Two small indicator lamps, green and red, sit side by side on a circuit board deep inside a household robot. Their light has to show at one spot on the top cover. Heights are from the board's upper face. The cover is 2 mm thick, underside at 19.4 mm, with a 3.4 mm hole. Below it a fixed plate lies between 15.4 and 17.4 mm, with a 3.3 mm hole on the same axis. Leave the first 1.5 mm above the board free for the lamps. The part goes in from below before the plate is screwed on, and must not fall out or be pushed in by a finger. Nothing loads it otherwise. We need 100,000 a year.

Light must travel about 19 mm through two holes, so this is a solid rod of clear polycarbonate, injection moulded. It starts 2 mm above the board, where both lamps shine into its end.

A collar 4.4 mm across fills the 2 mm between plate and cover. It is larger than both holes, so the rod is trapped without glue or a screw. The lower shank is 2.7 mm at its tip and 3.0 mm at the collar, which drops easily through the 3.3 mm hole and gives the mould its draft. The upper end is 3.2 mm in the 3.4 mm hole and stops 0.3 mm below the cover's surface, out of the way of scratches. Parting the mould at the collar keeps the line off the two end faces.

CAD program (build123d, mm):

```python
"""Light pipe. Heights are from the floor under the robot; the board's upper face is at z = 44.6."""

import math
from build123d import *

WALL = 2
DRAFT = 1
RIB_DRAFT = 0.6
DECK_Z = 66
LAMP_D = 3.4
HINGE_Z = 61
BOARD_T = 1.6
BOARD_Z = 43
BOARD_TOP = BOARD_Z + BOARD_T


def poly(*corners):
    """A polygon; a corner (x, y, r) is rounded."""
    points = [c[:2] for c in corners]
    if sum(a[0] * b[1] - a[1] * b[0] for a, b in zip(points, points[1:] + points[:1])) < 0:
        points.reverse()
    with BuildSketch() as sketch:
        Polygon(*points, align=None)
        for x, y, r in (c for c in corners if len(c) == 3):
            fillet(sketch.vertices().sort_by_distance((x, y, 0))[0], r)
    return sketch.sketch


def turned(*profile):
    """A solid of revolution about Z, from (radius, z) corners."""
    with BuildPart() as body:
        revolve(Plane.XZ * poly(*profile), Axis.Z)
    return body.part


def place(solid, at=((0, 0),), mode=Mode.ADD):
    """Adds copies of a solid to the piece that is being built, or cuts them from it."""
    add([(p if isinstance(p, Location) else Pos(*p)) * solid for p in at], mode=mode)


def boss(d, z0, z1, at=((0, 0),), draft=DRAFT):
    """A round boss that rises from z0 and is d across at its tip."""
    place(turned((0, z0), (d / 2 + abs(z1 - z0) * math.tan(math.radians(draft)), z0), (d / 2, z1), (0, z1)), at)


under, collar = DECK_Z - WALL, HINGE_Z + WALL / 2
with BuildPart() as pipe:
    boss(LAMP_D - 0.2, under, DECK_Z - 0.3)
    boss(4.4, collar, under, draft=0)
    boss(2.7, collar, BOARD_TOP + 2, draft=RIB_DRAFT)

result = pipe.part
```
